In a robot vacuum this part leads filtered air from the back of the lift-out bin up into a blower, and must keep a 12 mm test finger from the impeller while the bin is out. From the blower's axis, x rearward, and from the tops of two bosses for 2.2 mm screws at (−22, ±32.5) as z 0, the bin's rear wall is at x −39.5 and leans 3° rearward as it rises, with an outlet at y ±20 and z 6 to 18.5 and a 3 mm foam gasket to be squeezed by a quarter; the blower's underside is at z 27, on a rubber ring, squeezed from 3.5 mm to 3 mm high, that plugs into a 28 mm hole. Below, a rim on the chassis floor, topped with 2 mm foam that is to be squeezed down to z 0, runs round radii of 19 mm about the axis and 5 mm about (−32.3, ±25); suction is 2,000 Pa, and 60,000 are made a year.

The chassis floor already closes the bottom, so the duct can be a hood, open below, that stands on the foam rim. That lets one core form the whole inside.

It follows the rim's outline and is 24 mm high, which leaves the 3 mm for the rubber ring. The 28 mm hole in its roof takes the ring. The front keeps 2.25 mm from the bin and leans back by the same 3°, so the gasket is pressed evenly and the bin can slide past.

The port matches the bin's outlet, 40 × 12.5 mm. Open, it would admit a finger, so three upright bars 2 mm wide divide it into gaps of (40 − 6) / 4 = 8.5 mm. One slide forms the port and its bars together.

Suction loads the roof with only about 5 N, so 2 mm of injection-moulded ABS suffices. Two tabs, 2 mm thick, take the screws.

The part in FreeCAD (millimetres):

```python
"""Fan duct, in the robot's coordinates: the blower's axis is at x 115, y -18, and the tops of the bosses are at z 19."""

import math
import FreeCAD as App
import Part
from FreeCAD import Vector

COLLAR_Z = 19
BIN_X = (-31.5, 75.5)
BIN_Z = (20, 70)
BIN_TAPER = 3
OUTLET = (-38, 2, 25, 37.5)
GASKET_GAP = 2.25
FAN = (115, -18)
PLENUM_Z = 43
PLENUM_SCREWS = [(93, 14.5), (93, -50.5)]
GRILLE_BARS, GRILLE_BAR = 3, 2  # count and width of the bars across the fan duct's port


def lean(height, draft):
    return height * math.tan(math.radians(draft))


def polar(r, angle, about, z):
    return Vector(about[0] + r * math.cos(math.radians(angle)), about[1] + r * math.sin(math.radians(angle)), z)


def belt(circles, z):
    """The wire that a belt makes round circles (x, y, r), taken anticlockwise, at height z."""
    after = circles[1:] + circles[:1]
    normals = [math.degrees(math.atan2(b[1] - a[1], b[0] - a[0]) - math.acos((a[2] - b[2]) / math.dist(a[:2], b[:2]))) for a, b in zip(circles, after)]
    edges = []
    for k, (a, b) in enumerate(zip(circles, after)):
        start, end = normals[k - 1], normals[k]
        edges.append(Part.Arc(*(polar(a[2], start + (end - start) % 360 * f, a, z) for f in (0, 0.5, 1))).toShape())
        edges.append(Part.LineSegment(polar(a[2], end, a, z), polar(b[2], end, b, z)).toShape())
    return Part.Wire(edges)


def bore(d, mouth, end, lead=0.3):
    """A cutter for a hole at the fan's axis, from mouth down to end, with a lead-in chamfer."""
    profile = [(0, mouth), (d / 2 + lead, mouth), (d / 2, mouth - lead), (d / 2, end), (0, end), (0, mouth)]
    face = Part.Face(Part.makePolygon([Vector(FAN[0] + r, FAN[1], z) for r, z in profile]))
    return face.revolve(Vector(*FAN, 0), Vector(0, 0, 1), 360)


def plenum_outline(z, inset=0):
    x = BIN_X[1] + GASKET_GAP + lean(COLLAR_Z - BIN_Z[0], BIN_TAPER) + 5
    return belt([(x, FAN[1] - 25, 5 - inset), (*FAN, 19 - inset), (x, FAN[1] + 25, 5 - inset)], z)


def plenum_body(t):
    top = PLENUM_Z - t
    narrowing = lean(top - COLLAR_Z, BIN_TAPER)
    return Part.makeLoft([plenum_outline(COLLAR_Z, t), plenum_outline(top, t + narrowing)], True, True)


def port_prism(port, x0, x1):
    y0, y1, z0, z1 = port
    box = Part.makeBox(x1 - x0, y1 - y0, z1 - z0, Vector(x0, y0, z0))
    return box.makeFillet(3, [e for e in box.Edges if e.BoundBox.XLength > 1 and e.BoundBox.YLength < 1 and e.BoundBox.ZLength < 1])


def grille():
    """Upright bars that part the fan duct's port evenly, and keep fingers from the impeller while the bin is out."""
    pitch = (OUTLET[1] - OUTLET[0] + GRILLE_BAR) / (GRILLE_BARS + 1)
    edges = [OUTLET[0] + k * pitch for k in range(1, GRILLE_BARS + 1)]
    return [Part.makeBox(FAN[0] - BIN_X[1], GRILLE_BAR, PLENUM_Z - COLLAR_Z, Vector(BIN_X[1], y - GRILLE_BAR, COLLAR_Z)) for y in edges]


duct = plenum_body(0)
tabs = Part.Face(belt([(*p, 3.2) for p in PLENUM_SCREWS], COLLAR_Z)).extrude(Vector(0, 0, 2))
duct = duct.fuse(tabs).removeSplitter()
duct = duct.cut(plenum_body(2))

port = port_prism(OUTLET, 70, 84)
for bar in grille():
    port = port.cut(bar)
duct = duct.cut(port)

duct = duct.cut(bore(28, PLENUM_Z, PLENUM_Z - 3))
for x, y in PLENUM_SCREWS:
    duct = duct.cut(Part.makeCylinder(2.5 / 2, 2, Vector(x, y, COLLAR_Z)))

result = duct.removeSplitter()
Part.show(result)
```
